At the outer end of a quadcopter's arm, a brushless motor has to be held upright on a carbon tube.

Datum: the motor's axis is x = 0, and the tube's axis is z = 0 with the tube on the −x side.
- Tube: 9.95 mm outside, 8 mm bore, ending at x = −21, with a vertical 2.55 mm hole at x = −26 for alignment.
- Motor: four M3 threads on a 19 mm circle, at 45° to the arm. Screws may enter 4 mm. A retaining screw turns at the centre of its underside.
- Three 3 mm leads drop from the motor at about x = −11.5 and continue inside the tube.
- Loads: 42 N upward and 0.75 N m about the motor's axis, with vibration.
- The motor's screws must stay tight as the part ages.
- 8,000 a year, light and cheap.

A moulding in PA6-GF30 joins a round sleeve to a flat motor deck at low mass, and 8,000 a year pays for the tool.

The sleeve takes 21 mm of tube inside 14 mm of outside diameter. Thrust bends it with 42 × 42 = 1.8 N m at the mouth. Its seat is drilled to 10.1 mm, because a moulded bore would be drafted, and a parallel one keeps the epoxy film even. A dowel hole at x = −26 sets the deck's roll on the tube.

Nylon creeps under a screw head. The 3.5 mm deck therefore has 4.94 mm holes for pressed-in aluminium sleeves, which take the clamp load.

The underside is cored open, giving access to the screws. A 7.4 × 9.8 mm window lets the leads drop into this pocket and turn into the tube. An 8 mm hole clears the motor's turning screw.

CAD program (FreeCAD, mm):

```python
"""Motor mount. The tube's seat is drilled, which leaves it parallel and bare for the primer and the epoxy."""

import math
import FreeCAD as App
import Part
from FreeCAD import Vector

DRAFT = 0.6
ROOT_AT = 25.5  # along the arm, from where the axes of a pair of arms meet to the middle of the wall that holds the arm's inner end
MOTOR_AT = 226  # and to the motor
TUBE_L = 171
TUBE_BORE, GLUE_BORE, TUBE_END = 8, 10.1, 8.5
DOWEL_SEAT = 2.48
DOWEL_FROM_END = 5
PLUG_EDGE = 0.4
MOUNT_TOP, MOUNT_MOUTH = 8, -42
MOUNT_STOP = ROOT_AT + TUBE_END + TUBE_L - MOTOR_AT  # the tube's end
MOUNT_NECK = [(-26, 6.9), (-18, 7.6)]
SLEEVE_OUTSIDE = 14
MOUNT_WIDEST, MOUNT_CREASE, MOUNT_FLANK, MOUNT_TIP = (-8, 14), (11, 11.8), (20, 7.3), (28, 2)
MOUNT_UNDERSIDE = [(-50, -7.4), (-20.5, -7.4), (-8, -2.4), (12, 0.2), (28.5, 3), (40, 3)]
MOUNT_BLEND = [(-25, 6.9), (-16, 11.6)]  # cone from the sleeve into the body: (x, radius)
MOUNT_DECK = 3.5
MOUNT_POCKET = [(-17.5, 0, 0), (-17.5, -4.4, 1), (-7.5, -11.6, 3), (10.5, -9.8, 2.5), (10.5, 0, 0)]
MOUNT_WINDOW = [(13.5, -7.3, 1), (25, 0, 1.2), (13.5, 7.3, 1)]
LEAD_WINDOW = (-13.2, 7.4, 9.8)  # (x, long, wide)
LIMITER_SEAT = 4.94
MOTOR_PCD = 19
DOWN = Vector(0, 0, -1)
SLOPE = math.tan(math.radians(DRAFT))
POINT = 1 / math.tan(math.radians(118 / 2))  # a drill's point, for each millimetre of radius


def square(pitch, y=0):
    return [(i * pitch / 2, y + j * pitch / 2) for j in (-1, 1) for i in (1, -1)]


MOTOR_SCREWS = square(MOTOR_PCD / math.sqrt(2))


def both_sides(half):
    """Corners (x, y, radius) on one side of the X axis, and their mirror images."""
    return half + [(x, -y, radius) for x, y, radius in reversed(half)]


def rounded(corners, z, grow=0):
    """A flat outline through corners (x, y, radius), anticlockwise, with its sides moved outwards by grow."""
    points = [Vector(x, y, z) for x, y, radius in corners]
    bends = []
    for i, corner in enumerate(points):
        before = (corner - points[i - 1]).normalize()
        after = (points[(i + 1) % len(points)] - corner).normalize()
        half_turn = before.getAngle(after) / 2
        along = (before + after).normalize()
        outward = Vector(along.y, -along.x, 0)
        radius = corners[i][2] + grow if corners[i][2] else 0
        tip = corner + outward * (grow / math.cos(half_turn))
        reach = radius * math.tan(half_turn)
        middle = tip - outward * (radius / math.cos(half_turn) - radius)
        bends.append((tip - before * reach, middle, tip + after * reach))
    edges = []
    for i, (start, middle, end) in enumerate(bends):
        edges.append(Part.LineSegment(bends[i - 1][2], start).toShape())
        if corners[i][2]:
            edges.append(Part.Arc(start, middle, end).toShape())
    return Part.Wire(edges)


def tapered(corners, top, depth, taper):
    """A body down from its outline at the top, narrower towards the bottom if taper is positive."""
    grow = -depth * math.tan(math.radians(taper))
    return Part.makeLoft([rounded(corners, top), rounded(corners, top - depth, grow)], True, True)


def along_arm(profile):
    """A round body about X from its half section (x, radius)."""
    points = [Vector(x, 0, radius) for x, radius in profile]
    face = Part.Face(Part.makePolygon(points + points[:1]))
    return face.revolve(Vector(0, 0, 0), Vector(1, 0, 0), 360)


def under_mount():
    """All that lies under the mount's sloping underside."""
    profile = MOUNT_UNDERSIDE[::-1] + [(MOUNT_UNDERSIDE[0][0], -20), (MOUNT_UNDERSIDE[-1][0], -20)]
    points = [Vector(x, -20, z) for x, z in profile]
    return Part.Face(Part.makePolygon(points + points[:1])).extrude(Vector(0, 40, 0))


def mount_pocket():
    """Cored from below, for the motor's screws and leads."""
    return tapered(both_sides(MOUNT_POCKET[1:-1]), MOUNT_TOP - MOUNT_DECK, 14, -DRAFT)


def mount_way():
    """The way for the leads, behind the tube's seat."""
    way, inner = TUBE_BORE / 2, MOUNT_POCKET[0][0] + 0.5
    return along_arm([(MOUNT_MOUTH, 0), (inner, 0), (inner, way), (MOUNT_MOUTH, way + (inner - MOUNT_MOUTH) * SLOPE)])


def mount_body():
    """The motor mount without the tube's seat."""
    sleeve, (start, small), (end, large) = SLEEVE_OUTSIDE / 2, *MOUNT_BLEND

    # straight sides, carried on past the crease as far as the tip
    fall = (MOUNT_CREASE[1] - MOUNT_WIDEST[1]) / (MOUNT_CREASE[0] - MOUNT_WIDEST[0])
    beyond = (MOUNT_TIP[0], MOUNT_CREASE[1] + (MOUNT_TIP[0] - MOUNT_CREASE[0]) * fall)
    half = [(x, y, 0) for x, y in [beyond, MOUNT_WIDEST, *MOUNT_NECK[::-1]]]
    mount = tapered(both_sides(half), MOUNT_TOP, 2 * MOUNT_TOP, -DRAFT)

    # curved flanks, from the crease to the tip
    flank = Part.Circle(Vector(*MOUNT_TIP, 0), Vector(*MOUNT_FLANK, 0), Vector(*MOUNT_CREASE, 0))
    for side in (1, -1):
        base = Vector(flank.Center.x, side * flank.Center.y, -MOUNT_TOP)
        mount = mount.common(Part.makeCone(flank.Radius + 2 * MOUNT_TOP * SLOPE, flank.Radius, 2 * MOUNT_TOP, base))

    mount = mount.common(along_arm([(start, 0), (40, 0), (40, 30), (-8, 30), (end, large), (start, small)]))
    mount = mount.cut(under_mount())
    mount = mount.fuse(along_arm([(MOUNT_MOUTH, 0), (MOUNT_STOP, 0), (MOUNT_STOP, sleeve + (MOUNT_STOP - MOUNT_MOUTH) * SLOPE), (MOUNT_MOUTH, sleeve)])).removeSplitter()
    mount = mount.cut(mount_pocket()).cut(mount_way())
    mount = mount.cut(tapered(MOUNT_WINDOW, MOUNT_TOP, MOUNT_TOP + 1, DRAFT))

    # under the shaft's end
    mount = mount.cut(Part.makeCone(4, 4 - MOUNT_DECK * math.tan(math.radians(1)), MOUNT_DECK, Vector(0, 0, MOUNT_TOP), DOWN))
    x, long, wide = LEAD_WINDOW
    lead_window = both_sides([(x - long / 2, -wide / 2, 1.5), (x + long / 2, -wide / 2, 1.5)])
    mount = mount.cut(tapered(lead_window, MOUNT_TOP, MOUNT_DECK, 1))
    for x, y in MOTOR_SCREWS:
        mount = mount.cut(Part.makeCylinder(LIMITER_SEAT / 2, MOUNT_DECK, Vector(x, y, MOUNT_TOP), DOWN))
    return mount


seat = GLUE_BORE / 2
mount = mount_body()
mount = mount.cut(along_arm([(MOUNT_MOUTH, 0), (MOUNT_STOP + seat * POINT, 0), (MOUNT_STOP, seat), (MOUNT_MOUTH + PLUG_EDGE, seat), (MOUNT_MOUTH, seat + PLUG_EDGE)]))
mount = mount.cut(Part.makeCylinder(DOWEL_SEAT / 2, SLEEVE_OUTSIDE, Vector(MOUNT_STOP - DOWEL_FROM_END, 0, 0), DOWN))

result = mount.removeSplitter()
Part.show(result)
```
